The rear half of a toy robot's head. It closes round the neck and lets a child turn the head. Heights are from the helmet's lower face; depths are from the joint plane, which contains the neck axis.

- Front half: 45.4 mm wide at heights 19 to 28, domed to 48, with half-discs for ears (radius 8.7, height 22.3, out to 27.2 from the middle). Its bosses for 2.2 mm screws (4.7 across) end 4.2 ahead of the plane at (±13, 12.8) and (0, 40.8).
- Neck: Ø14 post with a Ø19 flange from height 2.4. A lug 3 wide reaches 11 mm behind the axis and must stop the head at ±30°.
- Rubber ring, 2 mm cord on a Ø10.4 seat at height 10.2, to be squeezed for friction.
- Visor: rear edges 10 ahead of the plane, 16.8 to 18.3 from the middle, at heights 17 to 30. A finger must not push it in.
- Loads: 90 N upward on the head, 0.45 N m against the stop.
- 100,000 a year, indoor use.

The half has to hold the head on the neck, stop it, brake it and back up the visor. One ABS injection moulding with 1.8 mm walls does all four with a straight pull.

The floor has a 14.5 mm bore, so it reaches about 2 mm under the Ø19 flange and takes its share of the upward pull. A notch 13 mm wide in the floor gives the lug its ±30°. The lug's corner meets the notch's edge 8.2 mm behind the axis, where 0.45 N m is 55 N.

A rib bored to 13.7 mm squeezes the ring, which would otherwise stand 14.4 mm across.

Two angle-shaped ribs, 1.3 mm thick, reach forward past the joint and end 0.1 mm behind the visor's edges. The angle keeps such long ribs from bending aside under a finger.

The screw wells reach 5 mm over the joint to meet the short bosses, with a 0.8 mm recess that centres each one. A rib ties the top well to the crown. The screws enter from behind, out of sight.

CAD program (CadQuery, mm):

```python
"""Helmet back, drawn as it lies in the mould: X across, Y up, Z to the rear of the joint plane.

Y counts from the floor that the robot stands on: the helmet's lower face is at Y = 271.2, and the neck's axis at X = Z = 0.
"""

import math
import cadquery as cq

WALL = 1.8
RIB = 1.3
DRAFT, CORE_DRAFT = 1.2, 0.6
POCKET = 0.75
BLEND = 1
PAST, ABOVE = 0.3, 60  # how far a hollow reaches under the parting, and a cutter over it
PLAY = 0.25
SMALL = (2.2, 6.5, 4.2)
SPIGOT, SEAT = 0.8, 2.4  # a boss enters its well so far; the screw head bears so far from the well's end
LONG_WELL = 5  # in deep shells the wells reach over the parting
NECK_RANGE = 30
HELMET_FOOT, HELMET_TOP = 271.2, 319.2
SKULL = [(269, -17.5, 17.5, 17, 2.3), (278, -21.2, 21.2, 20.3, 2.3), (290, -22.7, 22.7, 22, 2.3), (299, -22.7, 22.7, 22, 2.2)]
CROWN = [(12, 322), (11.5, 314), (14, 310), (17, 311), (21, 309), (22, 312), (16, 322)]
CROWN_HOLE = 4
VISOR_FOOT = 10
VISOR_STAY, VISOR_STAY_GAP = (14.7, 18.1, 291, 296), 0.1  # an angle rib behind each edge of the visor: from, to, bottom, top
EAR_Z, EAR = 293.5, [(19, 8.7), (24.5, 8.7), (26.7, 6), (27.2, 0)]  # along the axis, radius
HELMET_SCREWS = [(-13, 284), (13, 284), (0, 312)]
NECK_POST_RADIUS = 7
NECK_RING_Z, NECK_RING_BORE, NECK_LUG, NECK_LUG_AT = 281.4, 13.7, 3, 9.5


def rod(at, d, z0, z1=ABOVE, draft=0.0):
    """A round of diameter d at z0, carried to z1; a positive draft narrows it on the way."""
    long, base = z1 - z0, cq.Vector(*at, z0)
    if draft:
        body = cq.Solid.makeCone(d / 2, d / 2 - long * math.tan(math.radians(draft)), long, base)
    else:
        body = cq.Solid.makeCylinder(d / 2, long, base)
    return cq.Workplane(obj=body)


def turned(profile, plane, y=0):
    """A round body about the plane's own x axis, from its (along, radius) points."""
    rim = dict.fromkeys([(profile[0][0], 0), *profile, (profile[-1][0], 0)])
    return (
        cq.Workplane(plane, origin=(0, y, 0))
        .polyline([(along, -r) for along, r in rim])
        .close()
        .revolve(360, (0, 0, 0), (1, 0, 0))
    )


def across(profile):
    return turned(profile, "XZ", EAR_Z)


def upright(profile):
    return turned(profile, "YZ")


def slab(inset=0.0):
    """All that lies over the parting plane."""
    return cq.Workplane("XY", origin=(0, 0, -PAST if inset else 0)).box(400, 800, 2 * ABOVE, centered=(True, True, False))


def section(y, x0, x1, height, fullness):
    """Half a rounded outline, from a little under the parting; it leans in by the draft."""
    sunk, x, half = 0.8, (x0 + x1) / 2, (x1 - x0) / 2
    lean = min(math.tan(math.radians(DRAFT)) * height, half / 2)
    fine = []
    for k in range(201):
        t = k * math.pi / 200
        r = abs(math.sin(t)) ** (2 / fullness) if 0 < k < 200 else 0
        out = math.copysign(abs(math.cos(t)) ** (2 / fullness), math.cos(t))
        fine.append(cq.Vector(x + (half - lean * r) * out, y, (height + sunk) * r - sunk))
    run = [0]
    for a, b in zip(fine, fine[1:]):
        run.append(run[-1] + (b - a).Length)
    points = [fine[0]]
    for k in range(1, 12):
        s = run[-1] * k / 12
        i = max(j for j, length in enumerate(run) if length <= s)
        points.append(fine[i] + (fine[i + 1] - fine[i]) * ((s - run[i]) / (run[i + 1] - run[i])))
    points.append(fine[-1])
    ways = [cq.Vector(-lean, 0, way * height).normalized() * (run[-1] / 12) for way in (1, -1)]
    arch = cq.Edge.makeSpline(points, tangents=ways, parameters=list(range(13)), scale=False)
    return cq.Wire.assembleEdges([arch, cq.Edge.makeLine(fine[-1], fine[0])])


def even(rows, count):
    """Rows at even steps, on curves that pass through the given ones and never overshoot them."""
    steps = [math.hypot(b[0] - a[0], max(abs(v - u) for u, v in zip(a[1:4], b[1:4]))) for a, b in zip(rows, rows[1:])]
    rates = [[(v - u) / h for u, v in zip(a, b)] for a, b, h in zip(rows, rows[1:], steps)]
    slopes = [rates[0], *([2 * p * q / (p + q) if p * q > 0 else 0 for p, q in zip(a, b)] for a, b in zip(rates, rates[1:])), rates[-1]]
    out = []
    for i in range(count):
        s, k = i * sum(steps) / (count - 1), 0
        while k < len(steps) - 1 and s > steps[k]:
            s, k = s - steps[k], k + 1
        t, h = s / steps[k], steps[k]
        out.append([(1 + 2 * t) * (1 - t) ** 2 * a + t * (1 - t) ** 2 * h * p + t * t * (3 - 2 * t) * b + t * t * (t - 1) * h * q for a, b, p, q in zip(rows[k], rows[k + 1], slopes[k], slopes[k + 1])])
    return out


def smooth(rows, inset, top):
    """A lofted half body through its rows, closed by a dome that reaches up to top."""
    rows = [(y, x0 + inset, x1 - inset, height - inset, fullness) for y, x0, x1, height, fullness in rows]
    y, x0, x1, height, fullness = rows[-1]
    x, half = (x0 + x1) / 2, (x1 - x0) / 2
    rows += [(y + (top - inset - y) * math.sqrt(1 - f * f), x - half * f, x + half * f, height * f, fullness) for f in (0.98, 0.93, 0.85, 0.75, 0.6, 0.45, 0.3, 0.12)]
    return cq.Workplane(obj=cq.Solid.makeLoft([section(*row) for row in even(rows, 16)]))


def rib(x0, x1, y0, y1, start=0.0):
    """A straight rib from start up, thicker towards the wall."""
    wider = 2 * (ABOVE - start) * math.tan(math.radians(CORE_DRAFT))
    root = cq.Plane(((x0 + x1) / 2, (y0 + y1) / 2, ABOVE), (1, 0, 0), (0, 0, -1))
    return cq.Workplane(root).rect(x1 - x0 + wider, y1 - y0 + wider).extrude(ABOVE - start, taper=CORE_DRAFT)


def well_wall(at, screw, reach):
    """The tube round a sunk screw, with the recess that pilots its boss."""
    return rod(at, screw[2] + 2.8, -reach, ABOVE, -CORE_DRAFT).cut(rod(at, 2 * screw[0] + 0.5, -reach, SPIGOT - reach))


def well(at, screw, reach):
    return rod(at, screw[2] + 0.5, SEAT - reach, ABOVE, -CORE_DRAFT).union(rod(at, screw[0] + 0.3, -reach, SEAT + 1 - reach if reach == 0 else SEAT + 1))


def helmet_back_skin(inset):
    """The helmet's outside; with an inset, the hollow inside it."""
    low, lean = -PAST if inset else 0, math.radians(DRAFT)
    foot = HELMET_FOOT + inset / math.cos(lean)
    block = (
        cq.Workplane("YZ")
        .polyline([(foot + low * math.tan(lean), low), (330, low), (330, 40), (foot + 40 * math.tan(lean), 40)])
        .close()
        .extrude(40, both=True)
    )
    ear = across([(x - inset * (k > 0), max(r - inset, 0)) for k, (x, r) in enumerate(EAR)])
    if not inset:
        ear = ear.edges("%CIRCLE and (not <X)").fillet(BLEND)
    ear = ear.intersect(slab(inset))
    return smooth(SKULL, inset, HELMET_TOP).intersect(block).union(ear).union(ear.mirror("YZ"))


def neck_notch():
    half = NECK_LUG_AT * math.sin(math.radians(NECK_RANGE)) + NECK_LUG / 2
    return (
        cq.Workplane("XY", origin=(0, HELMET_FOOT + 1, -1))
        .rect(2 * half + 0.6, 4)
        .extrude(NECK_LUG_AT + NECK_LUG / 2 + 1.5, taper=CORE_DRAFT)
    )


def neck_brake(reach):
    """The rib that squeezes the neck's rubber ring."""
    ring = upright([(NECK_RING_Z - 3, NECK_RING_BORE / 2), (NECK_RING_Z + 3, NECK_RING_BORE / 2)])
    return rib(-reach, reach, NECK_RING_Z - 0.8, NECK_RING_Z + 0.8).cut(ring)


def crown_rib():
    """Ties the top screw's boss to the crown."""
    return rib(-RIB / 2, RIB / 2, HELMET_SCREWS[-1][1] + 1.6, HELMET_TOP)


def visor_stay():
    """It reaches into the front half and traps the visor, so that a finger can't push it off its pegs."""
    x0, x1, low, high = VISOR_STAY
    start = VISOR_STAY_GAP - VISOR_FOOT
    return rib(x0, x1, low, low + RIB, start).union(rib(x1 - RIB, x1, low, high, start))


# the shell, with its stepped crown
step = cq.Workplane("XY", origin=(0, 0, -1)).polyline(CROWN).close().extrude(ABOVE + 1)
steps = step.union(step.mirror("YZ")).cut(helmet_back_skin(0.6))
helmet = helmet_back_skin(0).cut(steps).cut(helmet_back_skin(WALL))

# bosses and ribs, ended in the middle of the wall
stay = visor_stay()
features = neck_brake(12).union(crown_rib()).union(stay).union(stay.mirror("YZ"))
for at in HELMET_SCREWS:
    features = features.union(well_wall(at, SMALL, LONG_WELL))
helmet = helmet.union(features.cut(slab().cut(helmet_back_skin(WALL / 2))))

# the neck's bore, the blind hole in the crown and the dimples in the ears
neck_bore = upright([(HELMET_FOOT - 1, NECK_POST_RADIUS + PLAY), (HELMET_FOOT + 3, NECK_POST_RADIUS + PLAY)])
crown_hole = upright([(HELMET_TOP - POCKET, CROWN_HOLE / 2), (HELMET_TOP + 2, CROWN_HOLE / 2)])
dimple = across([(EAR[-1][0] - 1.1, 0), (EAR[-1][0] - 0.8, 2.6), (EAR[-1][0] + 1, 3.6)])
helmet = helmet.cut(neck_notch()).cut(neck_bore).cut(crown_hole).cut(dimple).cut(dimple.mirror("YZ"))
for at in HELMET_SCREWS:
    helmet = helmet.cut(well(at, SMALL, LONG_WELL))

result = helmet
```
